- Needed: the long strut that carries the thrust of a lead screw's nut to the end of a lifting column. 800 a year.
- Datum: its seat in the nut, z = 0. The socket there is 25.1 mm across and 12 mm deep, with two opposed M4 set screws at z = 5 mm whose tips must key the strut.
- Far end: an end plug's shoulder bears at z = 465 mm. The plug's spigot is turned 0.2 mm smaller than the bore it enters. A 5 mm cross pin, parallel to the set screws, sits at z = 455 mm.
- The screw runs inside, with a 21.6 mm plastic guide on its tip that slides along the bore. At full lift the guide stands at z = 2 to 8 mm. Screw and strut then span 880 mm from the screw's last bearing to the column's end. The screw's core is 15.5 mm, and nothing but the screw holds the nut sideways.
- The strut may pass through a 28 mm hole in a plate.
- Peak load: 3,200 N of thrust and 7.2 Nm of torque.
- Dry, greasy interior.

The screw has to disappear inside the strut, so it is a tube. Drawn tube of 25 x 1.5 mm fits the nut's socket and leaves a 22 mm bore, 0.2 mm clear of the guide on each side. A 2 mm wall would leave 21 mm and stop the guide.

Mild steel is enough. At the pin hole 96 mm² remain, so 3,200 N gives 33 MPa. Held sideways at both ends, the strut alone would buckle at π² x 210,000 x 7,676 / 465² = 74 kN. But only the screw holds its nut end, so at full lift the two buckle together. Even with hinged ends and all 880 mm as thin as the screw's core (2,833 mm⁴), that takes π² x 210,000 x 2,833 / 880² = 7.6 kN, 2.4 times the peak load.

Both ends are sawn square at 465 mm, because the thrust passes through the end faces. The pin only carries torque: 7.2 Nm across two walls is about 306 N each, or 41 MPa on the hole's edge. Its hole is reamed to 4.98 mm, so the pin is tight and the strut can't rattle round. This hole is drilled and reamed through strut and plug together once both are plated, with the plug's shoulder held hard on the end face, and the pin goes in before they are parted. Made apart, the holes would not line up, or the pin would hold the shoulder off and take the thrust: 1,600 N on each wall, or 213 MPa.

At the nut end, 4.1 mm cross holes take the tips of the set screws. Zinc plating protects the steel. Sawing and the nut-end holes need only a simple jig. Before plating, the sawn edges and the nut-end holes are deburred in the bore, because the guide passes the nut-end holes with 0.2 mm to spare on each side, and the plug enters with 0.1 mm.

The part in build123d (millimetres):

```python
"""Push tube."""

import math
from collections import namedtuple
from build123d import *

CLOSED = 625
END_PLATE, CARRIER_PLATE = 4, 5
CARRIER_Z = 24  # underside of the plate that carries the screw's drive
CARRIER_TOP = CARRIER_Z + CARRIER_PLATE
REST_H = 5
Tube = namedtuple("Tube", "half bevel bottom top port port_d pad_y rim_screw")
INNER = Tube(64.5, 14, CARRIER_TOP + REST_H, CLOSED - END_PLATE, 50.5, 8.5, None, (59.5, 45))
CASE_BOTTOM = -33
LID_T = 13
LID_BOTTOM = CASE_BOTTOM - LID_T
NUT_Z = 41
NUT_L = 28
BACKUP_THREAD = 8
BACKUP_SOCKET = 12
BACKUP_L = NUT_L + BACKUP_THREAD + BACKUP_SOCKET
TUBE_Z = NUT_Z + NUT_L + BACKUP_THREAD
PUSH_D = 25
PUSH_WALL = 1.5
END_FLANGE = 4
END_PIN = 5
END_PIN_Z = 14
UNIT_Z = CARRIER_TOP - LID_BOTTOM
REACH = INNER.top - UNIT_Z  # from the drive's own zero to the plate at the column's end
PUSH_L = REACH - END_FLANGE - TUBE_Z
DRILL_POINT = 0.3
SINK_OVER = 2.5  # for countersinks; this part has none
PIN_GRIP = 0.02
X = Vector(1, 0, 0)
Bore = namedtuple("Bore", "at along d depth thread thread_depth sink reamed", defaults=(0, 0, 0, False))


def reamed(at, along, d, depth):
    return Bore(Vector(at), Vector(along), d, depth, reamed=True)


def broken(points):
    """A closed outline in which a point (r, z, c) becomes a chamfer of c."""
    out = []
    for k, p in enumerate(points):
        near = (points[k - 1], points[(k + 1) % len(points)])
        out += [tuple(p[i] + (q[i] - p[i]) * p[2] / math.dist(p[:2], q[:2]) for i in (0, 1)) for q in near] if len(p) > 2 else [p]
    return out


def half_section(points, place=Location()):
    """The sketch of a turned piece, from (radius, z) points."""
    return place * Face(Wire.make_polygon([(r, 0, z) for r, z in broken(points)]))


def annulus(inside, outside, z0, z1):
    return half_section([(inside / 2, z0), (outside / 2, z0), (outside / 2, z1), (inside / 2, z1)])


def spun(points, place=Location()):
    return place * Solid.revolve(half_section(points), 360, Axis.Z)


def drill(bores):
    """Cuts drilled, tapped, reamed and countersunk holes in the piece that is being built."""
    tools = []
    for b in bores:
        mouth = [(0, -4 * SINK_OVER), (b.sink / 2 + SINK_OVER, -4 * SINK_OVER), (b.sink / 2 + SINK_OVER, -SINK_OVER), (b.d / 2, (b.sink - b.d) / 2)] if b.sink else [(0, 0), ((b.thread or b.d) / 2, 0)]
        thread = [(b.thread / 2, b.thread_depth), (b.d / 2, b.thread_depth)] if b.thread else []
        tools.append(spun([*mouth, *thread, (b.d / 2, b.depth), (0, b.depth + DRILL_POINT * b.d)], Plane(b.at, z_dir=b.along).location))
    add(tools, mode=Mode.SUBTRACT)


NUT_SET = [(NUT_L / 2, 6), (BACKUP_L - BACKUP_SOCKET / 2 - 1, 8)]  # height and length of the set screws
PUSH_BORES = [Bore(Vector(PUSH_D / 2, 0, NUT_SET[1][0] - NUT_L - BACKUP_THREAD), -X, 4.1, PUSH_D + 1), reamed((PUSH_D / 2, 0, PUSH_L + END_FLANGE - END_PIN_Z), -X, END_PIN - PIN_GRIP, PUSH_D + 2)]

with BuildPart() as piece:
    revolve(annulus(PUSH_D - 2 * PUSH_WALL, PUSH_D, 0, PUSH_L), Axis.Z)
    drill(PUSH_BORES)

result = piece.part
```
